- Job: bring a linear track level on a welded base whose pads aren't machined.
- Below: a steel pad, 120 along the track × 156 across, with two M16 threads 112 apart across the track, centred.
- Above: a flat track beam 146 wide, bolted down through the same two places.
- Pads may differ in height by up to 2 mm. Thin foils are at hand for the last tenths.
- Worst load on one pad: 30 kN down.
- Dry cleanroom, 0 to 40 °C.
- Ten pads a robot and 20 robots a year: 200.

A packing piece under a bolted joint should carry over the whole joint, so I copy the pad's 120 × 156 outline, with 8 mm corners. Under the 146 wide beam, less the holes, about 17 000 mm² bears, and 30 kN gives 1.8 MPa.

The nominal thickness is 2.28. That leaves room to go thinner under a pad that stands 2 mm high, as well as thicker under a low one. The fitter picks from a set and adds foils.

Two closed 17.5 holes take the M16 screws, so the shim can't creep out. The price is that the beam must be lifted to change one, where open slots would let it slide in. Levelling is done once, so I accept that. Laser-cut S235 sheet needs no further machining, and blackening is enough in dry air.

The model, in CadQuery:

```python
"""Track shim."""

import cadquery as cq

TRACK_PAD_LENGTH, TRACK_PAD_WIDTH = 120, 156
TRACK_SHIM = 2.28  # nominal: the pads stay as welded, and each shim is picked from a set with foils until both rails lie in one plane
TRACK_BOLT_Y = 56
TRACK_SHIM_HOLE = 17.5

result = (
    cq.Workplane("XY")
    .rect(TRACK_PAD_LENGTH, TRACK_PAD_WIDTH)
    .extrude(TRACK_SHIM)
    .edges("|Z")
    .fillet(8)
    .faces(">Z")
    .workplane(origin=(0, 0, TRACK_SHIM))
    .pushPoints([(0, -TRACK_BOLT_Y), (0, TRACK_BOLT_Y)])
    .hole(TRACK_SHIM_HOLE)
)
```
